We need 50 covers a year for the cleaning openings in the floor of a tractor's water tank. Each closes its opening from below, against a soft rubber ring 3 mm thick.

Measured from the opening's centre, the hole is 440 × 280. The floor has fourteen M8 threads: at x = 0, ±118.75 and ±237.5 on y = ±157.5, and at x = ±237.5 on y = ±52.5. They go right through its 8 mm into the water, so the screws go in with thread-locking adhesive, which seals them too. The rubber ring reaches 35 beyond the opening on every side and needs support over its full width.

Water stands 0.94 m above the cover. The cover faces the ground, with stubble, stones and mud below it; nothing on it should hang more than 20 mm under the floor. A fitter lying underneath handles it with bare hands.

Water presses with 0.94 × 9.81 = 9.2 kPa. Over the 475 × 315 inside the screw lines that is 1.4 kN, or about 100 N a screw. The rubber pushes harder: squeezed by a fifth and free to spread, soft rubber (E about 1.5 N/mm²) presses with 0.3 N/mm². On the ring's 55,000 mm² that is 17 kN, or about 1.2 kN a screw, which an M8 carries with ease. But a ring 35 wide and only 3 thick can't spread where it grips the steel, and the same squeeze could then take up to 14 N/mm², or 55 kN a screw, which would tear an M8. So the screws are drawn up evenly until the gap is 2.4 or the wrench reads 10 N m, about 6 kN a screw, whichever comes first. With that, strength is not the question. Stiffness is: the plate must not bow away from its rubber.

A flat S355 plate of 6 mm bows about 0.17 mm in the middle under the water, small against the rubber's squeeze of 0.6. Between two screws, 119 apart at most, those 0.3 N/mm² bow the 35 mm rim by about 0.04 mm, and the rubber follows it. Rubber that grips is squeezed less when the wrench stops, but midway between two screws it still presses with about 0.3 N/mm², thirty times the water's pressure. It also takes knocks from stones. Pressed ribs would allow thinner sheet, but 50 a year don't pay for the tool.

The outline is 510 × 350, which backs the rubber to its edge, with corners of radius 20. The holes are 9 mm for the M8 screws. With the rubber squeezed to 2.4, plate and hexagon heads hang about 14 mm below the floor.

It is laser-cut, and its outer edge is broken by 0.3 on both sides for the fitter's hands.

CAD program (build123d, mm):

```python
"""Manhole cover."""

import math
from build123d import *

MANHOLE = (440, 280)
MANHOLE_LAP = 35
MANHOLE_T = 6
EDGE_BREAK, COVERED_HOLE = 0.3, 18  # cut edges that a hand meets are broken; holes under this size are covered by a screw
CLEAR = {3: 3.4, 4: 4.5, 5: 5.5, 6: 6.6, 8: 9, 10: 11, 12: 13.5, 16: 17.5, 20: 22}
Z = Vector(0, 0, 1)
CUT, FOOT = Mode.SUBTRACT, (Align.CENTER, Align.CENTER, Align.MIN)


def grid(xs, ys, zs=(0,)):
    return [(x, y, z) for x in xs for y in ys for z in zs]


def both(size, middle=0):
    return (middle - size, middle + size)


def facing(points, way=Z):
    return [Plane(point, z_dir=way).location for point in points]


def block(xs, ys, zs, radius=0, along=Axis.Z, mode=Mode.ADD):
    """A box between these limits, with the four edges along one axis rounded."""
    low, size = [min(s) for s in (xs, ys, zs)], [max(s) - min(s) for s in (xs, ys, zs)]
    box = Solid.make_box(*size, Plane(tuple(low)))
    add(box.fillet(radius, box.edges().filter_by(along)) if radius else box, mode=mode)


def rods(d, points, way, length, mode=Mode.ADD):
    with Locations(*facing(points, way)):
        Cylinder(d / 2, length, align=FOOT, mode=mode)


def holes(d, points, way, depth):
    rods(d, points, way, depth, CUT)


def break_edges(sheet, t, size, but=lambda edge: False):
    """Chamfers the outline and the openings of a sheet or plate, on both sides. With a size of 0 it stays as it is cut."""
    sides = [face for face in sheet.faces() if all(abs(edge.length - t) > 0.01 for edge in face.edges())]
    rims = [edge for face in sides for edge in face.edges()]
    if size:
        chamfer([edge for edge in rims if rims.count(edge) == 1 and not (but(edge) or edge.is_closed and edge.length < math.pi * COVERED_HOLE)], size)


MANHOLE_U = (MANHOLE[0] + MANHOLE_LAP) / 2
MANHOLE_V = (MANHOLE[1] + MANHOLE_LAP) / 2
MANHOLE_SCREWS = grid([MANHOLE_U * k / 2 for k in range(-2, 3)], both(MANHOLE_V)) + grid(both(MANHOLE_U), both(MANHOLE_V / 3))


def manhole_plate(t):
    block(both(MANHOLE[0] / 2 + MANHOLE_LAP), both(MANHOLE[1] / 2 + MANHOLE_LAP), (-t, 0), 20)
    holes(CLEAR[8], MANHOLE_SCREWS, -Z, t)


edge = EDGE_BREAK

with BuildPart() as cover:
    manhole_plate(MANHOLE_T)
    break_edges(cover, MANHOLE_T, edge)

result = cover.part
```
